An 80 mm steel pin is pressed through a boss at the end of a robot's forearm until its collar meets the boss. This part secures the pin from the opposite end and keeps dust out of the joint. The boss is 100 mm in diameter there, and the pin ends 1 mm below its face, with a central M10 thread 25 mm deep. The press fit, 0.02 mm tight over a length of 135 mm, carries the working load, so only a pin that tries to creep out has to be held. It sits in plain view on the arm, indoors, and 200 are wanted a year.

A plain disc is enough. It rests on the boss's end face, and a central screw ties the pin to it; the collar stops the pin one way and the disc the other.

The disc is laser-cut from 8 mm S235 and blackened. Its 100 mm diameter matches the boss, so it covers the joint between pin and bore and leaves no ledge. The single 11 mm hole clears the M10 screw.

Because the pin ends 1 mm below the face, the disc bears on the boss and not on the pin, and the screw holds the collar against its seat. It can't draw the pin in: the fit presses with about 9.5 MPa, which at a friction of 0.12 takes some 38 kN to slide, while the disc begins to yield round its hole at about 6 kN. The collar must be home before the pin leaves the press. The screw should be locked with adhesive and tightened to 8 Nm, which gives about 4 kN, and not to the limit of an M10, since the disc spans the 80 mm bore.

CAD program (FreeCAD, mm):

```python
"""Tail cap."""

import FreeCAD as App
import Part
from FreeCAD import Vector

CLEAR = {3: 3.4, 4: 4.5, 5: 5.5, 6: 6.6, 8: 9, 10: 11, 12: 13.5, 16: 17.5}  # ISO 273
HUB_D = 100
TAIL_CAP_T = 8

cap = Part.makeCylinder(HUB_D / 2, TAIL_CAP_T)
cap = cap.cut(Part.makeCylinder(CLEAR[10] / 2, TAIL_CAP_T))

result = cap
Part.show(result)
```
